Motors leave us with a bare, oiled shaft end and a key that only its tight fit holds. Between our packing bench and the customer's machine, both need protection from knocks, dirt and loss. The customer pulls the protection off by hand and throws it away, so it should cost next to nothing.

Measured from the shaft's tip, the end is 24 mm across and 50 mm long, up to the motor's flat mounting face. The key is 8 mm wide and 40 mm long, from 5 to 45 mm, and its top stands 15 mm from the shaft's axis. The tip has an M8 thread in its centre and a 1 mm chamfer. Don't touch the mounting face, and stay inside its 95 mm spigot. It must stay on in transport without tools or tape. 30,000 a year.

A soft sleeve that grips by its own stretch needs no fastening, so this is an injection-moulded LDPE cap with 1.6 mm walls.

The bore is 23.7 mm at the shut end, 0.3 mm under the shaft, and opens by half a degree toward the motor. It slips on easily, grips only over the last stretch, and the same taper frees it from the mould's core. A channel for the key runs the full length. It is 8 mm wide at the shut end and leaves 0.7 mm above the key, so the key can't lift out.

At the open end a 41 mm disc gives fingers an edge to pull on and covers the root of the shaft. It ends 0.5 mm short of the mounting face. The shut end is 1.5 mm thick, with a 9 mm hole in line with the M8 thread.

The model, in build123d:

```python
"""Shaft cap."""

from math import radians, tan
from build123d import *

END_D, END_L = 24, 50
KEY_W = 8
LEAD_IN = 0.5  # chamfer at the points that turned() takes as leads; the cap has none
CAP_WALL, CAP_END, CAP_HOLE, CAP_DISC_D = 1.6, 1.5, 9, 41
CAP_DRAFT, CAP_KEY_TOP = 0.5, 15.7
CAP_BORE = END_D - 0.3  # at the shut end, where it stretches over the shaft
UP = (Align.CENTER, Align.CENTER, Align.MIN)
DOWN = (Align.CENTER, Align.CENTER, Align.MAX)


def turned(points, rounded=(), radius=0, leads=()):
    """A solid of revolution about z through (r, z) points, some of them rounded or chamfered."""
    with BuildPart() as solid:
        with BuildSketch(Plane.XZ) as section:
            Polygon(*points, align=None)
            if rounded:
                fillet([section.vertices().sort_by_distance(p)[0] for p in rounded], radius)
            if leads:
                chamfer([section.vertices().sort_by_distance(p)[0] for p in leads], LEAD_IN)
        revolve(axis=Axis.Z)
    return solid.part


def cap_form(wall, z0, z1):
    """Shaft and key, larger by wall, opening toward the motor."""
    r = CAP_BORE / 2 + wall
    with BuildPart() as form:
        with BuildSketch(Plane.XY.offset(z0)):
            Rectangle(KEY_W + 2 * wall, CAP_KEY_TOP + wall, align=(Align.CENTER, Align.MIN))
        extrude(amount=z1 - z0, taper=-CAP_DRAFT)
        with Locations((0, 0, z0)):
            Cone(r, r + (z1 - z0) * tan(radians(CAP_DRAFT)), z1 - z0, align=UP)
    return form.part


with BuildPart() as cap:
    add(cap_form(CAP_WALL, -CAP_END, END_L - 1))
    fillet(cap.edges().group_by(Axis.Z)[0], 0.8)
    neck, top = CAP_BORE / 2 + CAP_WALL, END_L - 0.5
    add(turned([(0, top - CAP_WALL - 2), (neck, top - CAP_WALL - 2), (neck + 2, top - CAP_WALL), (CAP_DISC_D / 2 - 0.1, top - CAP_WALL), (CAP_DISC_D / 2, top), (0, top)]))
    room = cap_form(0, 0, END_L)
    add(room.fillet(0.4, room.edges().group_by(Axis.Z)[0]), mode=Mode.SUBTRACT)
    Cone(CAP_HOLE / 2, CAP_HOLE / 2 + 0.1, CAP_END, align=DOWN, mode=Mode.SUBTRACT)

result = cap.part
```
